Once a day this line takes hot refrigerant gas from a condensing unit up to a freezer's evaporator to melt its frost. In mm back from the cabinet's front / up from the ground, and all in one upright plane, it starts in a rear-facing 8.1 mm socket at 507/949 and ends in an upward-facing one at 678/280; between them stands the cold box's rear wall, 610 to 650 back, with a notch open at the top whose floor is at 1,008. An 8 mm suction pipe crosses the same notch with its centre at 1,026 and drops at 702 in a 20 mm sleeve, the working pressure is 25 bar with three times that to be survived, and 400 are needed a year.

The pipe has to climb to the notch in the top of the cold box's wall. Both sockets lie in one upright plane, so three bends in that plane are enough and the pipe stays flat for bending and checking.

It leaves the evaporator level, climbs at 59° and crosses the wall with its centre at 1,016 mm. There it clears the notch's floor by 4 mm and the suction pipe by 2 mm. It then drops straight at 678 mm, 24 mm behind the foam and 10 mm in front of the suction pipe's sleeve.

It is copper tube, 8 mm across with a 1 mm wall, which bends easily and brazes at both ends. The bends have a 20 mm radius, 2.5 diameters. At 75 bar the wall sees 7.5 x 6 / (2 x 1) = 23 MPa, against about 200 MPa tensile strength for soft copper.

CAD program (build123d, mm):

```python
"""Chamber hot gas pipe."""

from build123d import *

COIL_Y = 470
COIL_Z = 967
COIL_GAP = 36
MANIFOLD_X = 263
UNION = (-60, 592, 950)
SUCTION, CAPILLARY, SOCKET, PIPE_BEND, PIPE_Y, PIPE_Z = 8, 2.5, 8, 20, 690, 1026
PIPES = {"chamber": {"suction": SUCTION, "hot gas": SUCTION, "capillary": CAPILLARY}, "head": {"suction": SUCTION, "capillary": CAPILLARY}}
FEED_IN = 8
PORTS = {"suction": (12, 240), "hot gas": (-12, 280), "capillary": (0, 200)}


def piped(points, radius, d, wall=0):
    with BuildPart() as pipe:
        with BuildLine() as path:
            FilletPolyline(*points, radius=radius)
        with BuildSketch(Plane(points[0], z_dir=Vector(points[1]) - Vector(points[0]))):
            Circle(d / 2)
            if wall:
                Circle(d / 2 - wall, mode=Mode.SUBTRACT)
        sweep(path=path.wire())
    return pipe.part


def pipe_route(circuit, pipe):
    """From the evaporator or the union block, over the cold box's rear wall, down to the condensing unit."""
    way, (aside, port) = 1 if pipe == "suction" else -1, PORTS[pipe]
    if circuit == "chamber":
        x, z, over = MANIFOLD_X + FEED_IN * (pipe == "capillary"), COIL_Z + way * COIL_GAP / 2, PIPE_Z - 10 * (way < 0)
        start = [(x, COIL_Y + 45 - SOCKET, z), (x, 550 - 5 * way, z), (x, 590 - 5 * way, over)]
    else:
        x, over = UNION[0] + 6 * way, PIPE_Z
        start = [(x, UNION[1], UNION[2] - SOCKET), (x, UNION[1], over)]
    return [*start, (x, PIPE_Y + aside, over), (x, PIPE_Y + aside, port)]


def pipe_sizes(circuit, pipe):
    """Route, bend radius, diameter and wall; the capillaries' bores meter the refrigerant."""
    return pipe_route(circuit, pipe), PIPE_BEND, PIPES[circuit][pipe], {"chamber": 0.8, "head": 0.9}[circuit] if pipe == "capillary" else 1


result = piped(*pipe_sizes('chamber', 'hot gas'))
```
